Parents open this cover to change three AA cells under a toy dog; a child of three must not be able to. Datum: centre line x = 0, y = 0 at the front edge of the cell opening, z = 0 at the rim that the cover closes on, positive into the box.
- The box is 48 mm wide and ends at y 66.
- Two pockets ahead of the opening, at x ±16, take anything up to 7.2 wide and 1.5 thick, as far forward as y -4. Ahead of that the box stays hollow to y -8.
- A 2.3 mm screw with a 4.4 mm head enters at y 61.3. A 4 mm clip on its shank, on the cell side, must keep it with the cover. The clip is 0.4 thick and lies in a recess in the box's rim, 4.4 wide and 0.6 deep.
- The box's front part stands down to z -2.7. Apart from the screw's head, nothing on the cover may pass that, so that cloth does not catch on it.
- It must come away by hand once the screw is loose.
- Make 100,000 a year.

One screw is quick for a parent, so the other end must hold without one. Two tabs, 7 mm wide, reach about 4 mm past the front edge into the pockets. Their tips end at y -4 and the box is hollow to y -8, so they have 4 mm to spare and need no trimming. The door swings in on them and is screwed at the rear.

The plate is 47.2 × 65.5 mm, which leaves 0.4 mm on each side. At 1.4 mm thick, the tabs are the same flat plate and still enter the 1.5 mm pockets.

The 2.6 mm screw hole passes the thread but not the 4.4 mm head or the 4 mm clip, so the screw stays on the door.

Four ribs, 16 mm long, give a thumb some hold. They stand 0.6 mm proud and end at z -2.0, inside the -2.7 limit. The part is injection moulded in ABS and opens straight, without slides.

The part in CadQuery (millimetres):

```python
"""Battery door, drawn from the whole toy's origin: the brief's y 0 is y 30 here, and its z 0 is z 46."""

import cadquery as cq

CLEAR = 2.6
BAY_X = 24
BAY_Y = (20, 96)
BAY_Z = (46, 62.6)
BAY_CORNER = 1.5
CELLS_Y = (30, 86.2)
DOOR_THICK, DOOR_TAB, DOOR_TAB_X, DOOR_TAB_LONG, DOOR_SCREW_Y = 1.4, 7, 16, 4, 91.3
DOOR_Z = BAY_Z[0] - DOOR_THICK

tabs = (
    cq.Workplane("XY", origin=(0, 0, DOOR_Z))
    .pushPoints([(DOOR_TAB_X, CELLS_Y[0]), (-DOOR_TAB_X, CELLS_Y[0])])
    .rect(DOOR_TAB, 2 * DOOR_TAB_LONG)
    .extrude(DOOR_THICK)
    .edges("|Z")
    .fillet(1)
)

# thumb ribs
ribs = (
    cq.Workplane("XY", origin=(0, DOOR_SCREW_Y - 14, DOOR_Z))
    .rarray(1, 3, 1, 4)
    .box(16, 1.2, 1.2)
)

door = (
    cq.Workplane("XY", origin=(0, 0, DOOR_Z))
    .moveTo(0, (CELLS_Y[0] + 0.1 + BAY_Y[1] - 0.4) / 2)
    .rect(2 * BAY_X - 0.8, BAY_Y[1] - CELLS_Y[0] - 0.5)
    .extrude(DOOR_THICK)
    .edges("|Z")
    .fillet(BAY_CORNER)
    .union(tabs)
    .moveTo(0, DOOR_SCREW_Y)
    .circle(CLEAR / 2)
    .cutBlind(DOOR_THICK)
    .union(ribs)
)

result = door
```
